- Job: protect a robot's cables where they enter and leave the fixed steel pipe through its turning base. One part serves either end of the pipe.
- Motion: the arm turns ±180°. The bundle twists with it, lies loose, and rubs and leans on the pipe's ends.
- Pipe, measured from its axis and end face: bore 90 mm, with a 0.5 mm chamfer; 201 mm long. The end face is flat out to 94.5 mm diameter at the upper end and 107 mm at the lower.
- Passage: keep at least 75 mm clear for the bundle.
- Upper end: a table turns round the pipe, its top 3 mm behind the pipe's end face. Don't touch it.
- Lower end: a bracket stays at least 65 mm from the axis over the first 10 mm beyond the pipe.
- Surroundings: dry, some workshop dust. The part must stay put for years without attention.
- Quantity: 300 a year.

Cables that twist and lean over a steel edge will chafe, so each pipe end needs a smooth, rounded mouth that cannot work loose.

I make it a ring with a lip. The sleeve is 89.4 mm outside, which leaves 0.3 mm all round for glue in the 90 mm bore, and 30 mm long for a good bond. Its own bore is 82 mm: a 3.7 mm wall, and 7 mm more passage than asked.

The lip is 104 mm across and 8 mm high. It rests on the pipe's end face, which sets the depth, and so stays 3 mm above the turning table and at least 13 mm clear of the bracket. An 8 mm radius opens the bore to 98 mm and runs straight into a 3 mm radius at the rim, so the cables meet no edge. The inner end is rounded by 2 mm.

PA12 is tough and kind to cable jackets. At 300 a year I sinter it from powder rather than pay for a mould, then tumble it, because the raw surface is rough.

Sintering holds the sleeve's outside diameter only to about ±0.3 mm, so a sleeve drawn at 89.8 mm can come out at 90.1 mm and not enter the pipe. At 89.4 mm it always enters, with 0.15 to 0.45 mm all round for a gap-filling epoxy.

The part in CadQuery (millimetres):

```python
"""Pipe liner."""

import cadquery as cq

PIPE_BORE = 90  # the liner needs only the pipe's bore
bore, rim, length, lip, glue = 82, 104, 30, 8, 0.6  # glue: the play in the pipe's bore, as a sintered sleeve can come out 0.3 too large

seat_r = PIPE_BORE / 2 - glue / 2

result = (
    cq.Workplane("XZ")
    .moveTo(bore / 2 + 2, -length)
    .lineTo(seat_r - 1, -length)
    .tangentArcPoint((seat_r, -length + 1), relative=False)
    .lineTo(seat_r, 0)
    .lineTo(rim / 2, 0)
    .lineTo(rim / 2, lip - 3)
    .tangentArcPoint((rim / 2 - 3, lip), relative=False)
    .tangentArcPoint((bore / 2, 0), relative=False)
    .lineTo(bore / 2, -length + 2)
    .tangentArcPoint((bore / 2 + 2, -length), relative=False)
    .close()
    .revolve(360, (0, 0, 0), (0, 1, 0))
)
```
